Eight of these press a clock's front glass against its bezel. Each lies on a flat plastic flange, beside one of eight screws that draw the flange toward the glass.

With the screws home, the gap from flange to glass is 2.0 mm, or 1.8 to 2.2 mm with the tolerance of the pane. The free land on the flange runs from radius 224 to a ring at radius 229.7, and the glass ends at radius 228.5. On its other face the glass rests on a lip from radius 222 to 224.5, so press close to that.

The eight together should give about 50 N, some six times the weight of the pane, without point loads on it. They must stay in place while the clock is closed. Indoor use, shipping down to -20 °C. We need 160,000 a year.

Each pad has to give about 6 N over a gap that varies by 0.4 mm, which calls for something soft. I use self-adhesive EVA foam 3 mm thick: it is squeezed by 27% on the thinnest pane and 40% on the thickest, so it always presses. The adhesive holds it while the clock is closed.

The pad is 25 × 3 mm, or 75 mm², so 6 N is only 0.08 MPa on the glass. That force is an estimate, to be tested on the chosen foam.

Being as wide as it is thick, it is not a tall strip that would fold over. Over 25 mm the land curves by only 0.35 mm, so a straight pad fits and needs no handed shape. It is cut from sheet on a steel-rule die, with 0.5 mm corners.

The part in CadQuery (millimetres):

```python
"""Glass pad. Self-adhesive EVA foam, drawn unsqueezed; the glass presses it down by a third."""

import cadquery as cq

PAD_W = 3
PAD_L = 25
PAD_T = 3
PAD_CORNER = 0.5

result = (
    cq.Workplane("XY")
    .box(PAD_W, PAD_L, PAD_T, centered=(True, True, False))
    .edges("|Z")
    .fillet(PAD_CORNER)
)
```
